We need the piece that holds the outer ankle bearing's carrier at its distance from the shank plate, in a 30 kg walking robot. One per leg, 60 a year.

Datum is the ankle's pitch axis at the foot's midline; x runs outward, z up.
- Shank plate: 6 mm thick, its outer face at x = -15. Two ribs on that face, 30.2 mm apart, stand either side of your part.
- Outer bearing carrier: its inner face at x = 21.
- Both are held by M4 screws at 8 mm in front of and behind the axis, at z = 31 and 45. The screws reach 8 mm into your part from each side.
- Foot parts swing up to z = 24 underneath.

The outer bearing, centred at x = 23, carries up to 1,000 N along the shank. Dry indoor use.

The job is a stiff spacer, 36 mm long between plate and carrier, so a plain block does it. I mill it from 6061-T6 plate; a tube or separate pillars would lose the broad faces that resist tilting.

It is 30 mm deep, which drops between the ribs with 0.1 mm on each side. It runs from z = 25, just clear of the foot, to z = 51, so each screw row has 6 mm of metal beyond its centre.

The bearing's load acts 41 mm from the middle of the shank plate: 1,000 × 0.041 = 41 N m. With the far pair of screws 20 mm from the tilting edge, that is about 1 kN per M4 screw, ignoring the near pair.

Threads are 11 mm deep for 8 mm of screw. Even with their core holes, about 10 mm stays solid between the two sides. Both faces have the same pattern, so the block can't be fitted the wrong way round.

The part in build123d (millimetres):

```python
"""Ankle block, about the ankle's pitch axis. Here x runs up the shank and z outward: the brief's z and x."""

from build123d import *

PITCH = {2: 0.4, 2.5: 0.45, 3: 0.5, 4: 0.7, 5: 0.8, 6: 1}


def both(*points):
    """Each point and its mirror image in the first coordinate."""
    return [(s * a, b) for a, b in points for s in (1, -1)]


KNEE_FLANGE_X = -15
EAR_X = 21
EAR_SCREWS = both((8, 31), (8, 45))
ANKLE_BLOCK = (30, 25, 51)  # depth, from and to above the ankle
DOWN = (Align.CENTER, Align.CENTER, Align.MAX)


def facing(origin, normal, x_dir):
    return Plane(origin, x_dir=x_dir, z_dir=normal)


def top(z):
    return Plane.XY.offset(z)


def under(z):
    """Looks down; its points are those of the top view, mirrored in y."""
    return facing((0, 0, z), (0, 0, -1), (1, 0, 0))


def spots(plane, points):
    return [plane.location * Pos(*p) for p in points]


def block(xs, ys, zs, mode=Mode.ADD):
    with Locations((sum(xs) / 2, sum(ys) / 2, sum(zs) / 2)):
        Box(*(abs(b - a) for a, b in (xs, ys, zs)), mode=mode)


def drill(places, d, depth):
    with Locations(*places):
        Cylinder(d / 2, depth, align=DOWN, mode=Mode.SUBTRACT)


def tap(places, size, depth):
    """Blind tapped holes: the core hole goes three pitches deeper."""
    drill(places, size, depth)
    drill(places, round(size - PITCH[size], 2), depth + 3 * PITCH[size])


depth, start, end = ANKLE_BLOCK
with BuildPart() as part:
    block((start, end), (-depth / 2, depth / 2), (KNEE_FLANGE_X, EAR_X))
    for plane in (top(EAR_X), under(KNEE_FLANGE_X)):
        tap(spots(plane, [(z, y) for y, z in EAR_SCREWS]), 4, 11)

result = part.part
```
